A gear reducer hangs on the drive axle of a transfer cart and would spin round with it. This arm holds it back. Datum: the reducer's output axis.

- Root: welded to the front face of a base plate, 185 mm ahead of the axis. The plate is 180 mm wide and 170 high, its middle 30 mm above the axis.
- Other end: a bonded rubber bush, 70 mm outside diameter and 62 mm long, its outer sleeve 55 mm, pressed in. Its axis lies 370 mm ahead and 70 mm above.
- The bush sits in a clevis, 66 mm between plates, slotted so that it passes vertical force only.
- Peak wheel torque 8 kN·m, in both directions.
- 120 pieces a year, used indoors.

At 370 mm the bush sees 8 kN·m ÷ 0.37 m = 21.6 kN, up or down. The arm is a cantilever from the base plate, so it should be deepest there.

I cut it from 25 mm S355 plate, 140 mm deep at the root. The moment at the root is 21.6 kN × 185 mm = 4.0 kN·m, which gives 49 MPa. That low level suits a welded joint with reversing load.

Toward the bush the plate narrows a little and ends in R40 corners. About 20 mm of steel stays over the bush and 25 mm in front of it.

A laser edge is too rough for a press fit, so the hole is cut small and bored to 69.94 mm. Two 8.5 mm holes near the root clamp the plate while it is bored. At 25 mm thick it has 20 mm of air to each clevis plate. The bush's outer sleeve stands out past it and has 5.5 mm, and so far the rubber can give sideways.

The model, in CadQuery:

```python
"""Torque arm."""

import cadquery as cq

LIFT_Y = 1180
AXLE_Y = -1550
CASTOR_Y = 1670
HEAVY_Y = (2 * AXLE_Y + LIFT_Y, -LIFT_Y, LIFT_Y, 2 * CASTOR_Y - LIFT_Y)
CLAMP_D = 8.5
NOSE_Y = -165
MOTOR_UP = 30
ARM_BASE_T = 20
ARM_T, ARM_ROOT, ARM_EYE_R, ARM_PIN = 25, 140, 60, (HEAVY_Y[0] - AXLE_Y, 70)
ARM_CLAMPS = [(-215, 0), (-215, 60)]
BUSH_D = 70
BUSH_SEAT_D = BUSH_D - 0.06  # press fit


def make_torque_arm():
    """Drawn about the reducer's output axis."""
    root, (y, z) = NOSE_Y - ARM_BASE_T, ARM_PIN
    return (
        cq.Workplane("XY")
        .polyline([
            (root, MOTOR_UP - ARM_ROOT / 2),
            (root, MOTOR_UP + ARM_ROOT / 2),
            (y - ARM_EYE_R, z + ARM_EYE_R + 3),
            (y - ARM_EYE_R, z - ARM_EYE_R + 8),
        ])
        .close()
        .extrude(ARM_T)
        .edges("|Z").edges("<X").fillet(40)
        .faces(">Z").workplane(origin=(0, 0, 0))
        .pushPoints([ARM_PIN]).hole(BUSH_SEAT_D)
        .pushPoints(ARM_CLAMPS).hole(CLAMP_D)
    )


result = make_torque_arm()
```
